A parent opens this door, in the back of a toy robot's helmet, to change three AA cells. EN 62115 applies: it opens only with a tool, and the screws must stay in the door.

Measure from the centre of the neck: x right, y up, z forward. The helmet's recess is 58.3 x 47.7 mm round (0, 33.5), with a tongue 7.9 mm wide reaching 30.65 mm above and below that centre. Its ledge lies at z -23, where these sizes hold; from there its sides flare 0.7° outward. The door continues the helmet's skin, which on the centre line lies at z -33.6, -37, -37.6, -36.4 and -29 at y 4, 20, 34, 46 and 61.

The cells lie across at y 18.6, 33.5 and 48.4, with their backs at z -21. They weigh 69 g and must stay put in a 0.7 m fall.

The helmet has pilot holes for 2.2 mm screws, 11.5 mm long with a 1.5 x 6.6 mm waist, at (0, 6.8) and (0, 60.2). Only the upper has a wide mouth, 5.2 mm deep. 100,000 a year.

The door is cut from the helmet's own curve, so it closes flush, with 0.15 mm of play round its edge at the ledge. Door and recess each lean 0.7° for their moulds, so the gap that shows at the skin is wider: 0.2 mm where the edge is shallow, and 0.45 mm at the bottom, where it is 12.4 mm deep. It is moulded in ABS like any outer shell of this size.

Solid, it would be up to 14.6 mm thick and would sink. Three pockets bring the skin to 1.6 mm and leave two upright ribs at x ±13. These are only 0.7 mm thick at the ledge, because draft makes them 1.0 mm at the root, where 60% of the skin, about 1 mm, is the usual limit. Ribs of 1.2 mm would come to 1.5 mm there and leave sink lines on the outside. Each rib has three feet, as thin as itself, that end at z -21.2, 0.2 mm behind the cells, so the cells cannot jump out of their contacts.

The screw holes are 1.75 mm. A 2.2 mm thread cuts its way through once, then the screw turns free on its 1.5 mm waist and cannot fall out. Undone, its 4.9 mm of thread backs into a room of 5.2 mm. At the top the helmet gives that room, so the head seats at z -24.4. At the bottom the door must, so the head seats at z -29.6 over a 2.6 mm hole. The same seat would not work at the top, where the skin itself lies at about that depth.

The model, in FreeCAD:

```python
"""Battery door."""

import math

import FreeCAD as App
import Part
from FreeCAD import Vector

WALL = 1.6
RIB = 1.2
DRAFT = 0.7
CORE_DRAFT = 0.55
PLAY = 0.2
COVE = WALL / 2
CLEAR = 2.5
WELL = 4.8
SEAT = 1.4
CAPTIVE_HOLE = 1.75
RETRACT = 5.2
HELMET = [(-2, 30.6, 30.8, 30.8, 2), (4, 33.8, 33.6, 33.6, 2.2), (10, 35.5, 35.6, 35.4, 2.45), (20, 36.6, 37.8, 37, 2.7), (34, 37, 39, 37.6, 2.8), (46, 36.7, 37.6, 36.4, 2.9),
          (55, 35.6, 34, 33.4, 3), (61, 33.3, 29.5, 29, 3), (65.5, 29.7, 24, 23.5, 3), (68.3, 24, 17.5, 17, 2.8), (70, 11, 7.5, 7.5, 2.4)]  # height, half width, front, back, fullness
AA, AA_PITCH, BAY, BAY_Y, BAY_FLOOR, LEDGE = (14.3, 50.3), 14.9, (55.6, 45), 33.5, -6.5, -23  # IEC R6 cells
DOOR_RIB_X, DOOR_TONGUE = 13, WELL / 2 + RIB + PLAY  # the door's two ribs, and the half width of the tongues that take its screws
DOOR_RIB = 0.7  # the ribs' thickness at the ledge; draft makes it 1 mm at the root, which the skin bears without a sink
DOOR_SCREWS, DOOR_SEATS = [(0, 6.8), (0, 60.2)], (LEDGE - SEAT - RETRACT, LEDGE - SEAT)  # the lower screw backs into the door, the upper into the helmet


def mirrored(*right):
    """The corners (x, y, r) of a symmetric outline from those of its right half, bottom to top."""
    return [*right, *[(-x, y, r) for x, y, r in right[::-1]]]


def oblong(w, h, r=0):
    return mirrored((w / 2, -h / 2, r), (w / 2, h / 2, r))


def slope(height, draft=DRAFT):
    return abs(height) * math.tan(math.radians(draft))


def bends(corners, z, at, inset=0.0):
    """Start, end, centre and turn of each right-angled corner, counterclockwise, with the outline moved in by inset."""
    points = [Vector(x + at[0], y + at[1], z) for x, y, r in corners]
    out = []
    for i, p in enumerate(points):
        came = (p - points[i - 1]).normalize()
        goes = (points[(i + 1) % len(points)] - p).normalize()
        turn = round(came.cross(goes).z)
        r = corners[i][2]
        tip = p + (goes - came) * (turn * inset)
        radius = r - turn * inset if r else 0
        out.append((tip - came * radius, tip + goes * radius, tip + (goes - came) * radius, turn))
    return out


def end_face(ring):
    edges = []
    for i, (start, end, centre, turn) in enumerate(ring):
        edges.append(Part.LineSegment(ring[i - 1][1], start).toShape())
        if (end - start).Length > 1e-6:
            middle = centre + (start + end - centre * 2) * math.sqrt(0.5)
            edges.append(Part.Arc(start, middle, end).toShape())
    return Part.Face(Part.Wire(edges))


def prism(corners, z0, z1, at=(0, BAY_Y), draft=DRAFT):
    """The outline at z0, drawn to z1 and narrowing on the way."""
    base = bends(corners, z0, at)
    top = bends(corners, z1, at, slope(z1 - z0, draft))
    faces = [end_face(base), end_face(top)]
    for i, (start, end, centre, turn) in enumerate(base):
        faces.append(Part.Face(Part.makePolygon([base[i - 1][1], start, top[i][0], top[i - 1][1], base[i - 1][1]])))
        if (end - start).Length > 1e-6:
            faces.append(Part.LineSegment(start, top[i][0]).toShape().revolve(centre, Vector(0, 0, turn), 90))
    return Part.makeSolid(Part.makeShell(faces))


def cone(d, z0, z1, at=(0, 0), draft=DRAFT):
    """d across at z0, narrowing toward z1."""
    base, way = Vector(at[0], at[1], z0), Vector(0, 0, math.copysign(1, z1 - z0))
    if draft:
        return Part.makeCone(d / 2, d / 2 - slope(z1 - z0, draft), abs(z1 - z0), base, way)
    return Part.makeCylinder(d / 2, abs(z1 - z0), base, way)


def coved(room, r=COVE):
    """A room whose floor, its face on the dome, is rounded into its walls."""
    room = room.Solids[0]
    floor = max((f for f in room.Faces if isinstance(f.Surface, Part.BSplineSurface)), key=lambda f: f.Area)
    return room.makeFillet(r, floor.Edges)


def wells(seat, mouth, at, hole=CLEAR):
    """Counterbore for a screw head, with the clearance hole through its floor."""
    return [cone(WELL, seat, mouth, at, -DRAFT),
            cone(hole, seat, seat + math.copysign(SEAT + 1, seat - mouth), at, 0)]


def quadrant(a, b, n, lean=0.0):
    """Points at even steps along a half superellipse, from (a, 0) over (0, b) to (-a, 0)."""
    turns = [k * math.pi / 400 for k in range(401)]
    rise = [math.sin(t) ** (2 / n) if 0 < k < 400 else 0 for k, t in enumerate(turns)]
    fine = [Vector((a - lean * r) * math.copysign(abs(math.cos(t)) ** (2 / n), math.cos(t)), b * r, 0) for t, r in zip(turns, rise)]
    run = [0]
    for p, q in zip(fine, fine[1:]):
        run.append(run[-1] + (q - p).Length)
    points = [fine[0]]
    for k in range(1, 14):
        s = run[-1] * k / 14
        i = next(j for j in range(400) if s < run[j + 1])
        points.append(fine[i] + (fine[i + 1] - fine[i]) * ((s - run[i]) / (run[i + 1] - run[i])))
    return [*points, fine[-1]], run[-1] / 14


def spline(points, first, last):
    """A cubic spline through points at parameters 0, 1, 2..., with the given end derivatives."""
    n = len(points) - 1
    factors, terms = [0.0], [first]
    for k in range(1, n):
        factors.append(1 / (4 - factors[-1]))
        terms.append(((points[k + 1] - points[k - 1]) * 3 - terms[-1]) * factors[-1])
    rates = [last]
    for factor, term in zip(factors[::-1], terms[::-1]):
        rates.append(term - rates[-1] * factor)
    rates = rates[::-1]
    after = [p + m * (1 / 3) for p, m in zip(points, rates)]
    before = [p - m * (1 / 3) for p, m in zip(points, rates)]
    poles = [points[0], after[0], *[after[k] * 2 - before[k + 1] for k in range(1, n)], before[n], points[n]]
    curve = Part.BSplineCurve()
    curve.buildFromPolesMultsKnots(poles, [4] + [1] * (n - 1) + [4], [float(k) for k in range(n + 1)], False, 3)
    return curve


def arch(a, b, n):
    """Half of a full section, leaning in from its ends for draft."""
    lean = slope(b, 1.5)
    points, step = quadrant(a, b, n, lean)
    first, last = [Vector(-lean, way * b, 0).normalize() * step for way in (1, -1)]
    return Part.Wire([spline(points, first, last).toShape(), Part.LineSegment(points[-1], points[0]).toShape()])


def even(rows, count):
    """Rows at even steps, on curves through the given ones."""
    steps = [math.hypot(b[0] - a[0], b[1] - a[1], b[2] - a[2]) for a, b in zip(rows, rows[1:])]
    rates = [[(v - u) / h for u, v in zip(a, b)] for a, b, h in zip(rows, rows[1:], steps)]
    slopes = [rates[0], *([(p * k + q * h) / (h + k) for p, q in zip(a, b)] for a, b, h, k in zip(rates, rates[1:], steps, steps[1:])), rates[-1]]
    out = []
    for i in range(count):
        s, k = i * sum(steps) / (count - 1), 0
        while k < len(steps) - 1 and s > steps[k]:
            s, k = s - steps[k], k + 1
        t, h = s / steps[k], steps[k]
        out.append([(1 + 2 * t) * (1 - t) ** 2 * a + t * (1 - t) ** 2 * h * p + t * t * (3 - 2 * t) * b + t * t * (t - 1) * h * q for a, b, p, q in zip(rows[k], rows[k + 1], slopes[k], slopes[k + 1])])
    return out


def helmet_skin(inset=0.0):
    """The rear half of the helmet's dome, reaching a little past the seam."""
    past, top, wires = 1 + inset / 2, HELMET[-1][0], []
    for y, half, front, back, n in even(HELMET, 17):
        turn = max(0, (y - 46) / (top - 46))
        inward = inset * (1 + 0.1 * (y < 10) - 0.8 * turn ** 3)
        wire = arch(half - inward, back - inward + past, n)
        wire.Placement = App.Placement(Vector(0, y - inset * turn ** 2 - inset * (y < -1) / 4, past), App.Rotation(Vector(1, 0, 0), -90))
        wires.append(wire)
    return Part.makeLoft(wires, True, False, False, 8)


def both_sides(solid):
    return [solid, solid.mirror(Vector(0, 0, 0), Vector(1, 0, 0))]


def door_outline():
    w, h, tongue = BAY[0] / 2 + RIB, BAY[1] / 2 + RIB, DOOR_TONGUE
    reach, r = DOOR_SCREWS[1][1] - BAY_Y + tongue, COVE
    return mirrored((tongue, -reach, tongue - 0.4), (tongue, -h, r), (w, -h, 3.4), (w, h, 3.4), (tongue, h, r), (tongue, reach, tongue - 0.4))


w, h, inner, outer, r = BAY[0] / 2 - PLAY, BAY[1] / 2 - PLAY, DOOR_RIB_X - DOOR_RIB / 2, DOOR_RIB_X + DOOR_RIB / 2, COVE + 0.4
plans = oblong(2 * inner, 2 * h, r), [(outer, -h, r), (w, -h, 2.2), (w, h, 2.2), (outer, h, r)]

door = helmet_skin().common(prism(door_outline(), LEDGE, -45))
lining = helmet_skin(WALL)
middle, side = [coved(lining.common(prism(plan, LEDGE, -45))) for plan in plans]
for pocket in [middle, *both_sides(side)]:  # three pockets, with two ribs between them
    door = door.cut(pocket)
for seat, at in zip(DOOR_SEATS, DOOR_SCREWS):
    for tool in wells(seat, -45, at, CAPTIVE_HOLE):
        door = door.cut(tool)
door = door.cut(cone(CLEAR + 0.1, LEDGE, LEDGE - RETRACT, DOOR_SCREWS[0], CORE_DRAFT))
feet = []
for x in (-DOOR_RIB_X, DOOR_RIB_X):  # feet that keep the cells down
    feet += [prism(oblong(DOOR_RIB, 5), LEDGE, BAY_FLOOR - AA[0] - 0.4, (x, BAY_Y + k * AA_PITCH)) for k in (-1, 0, 1)]

result = door.fuse(feet).removeSplitter()
Part.show(result)
```
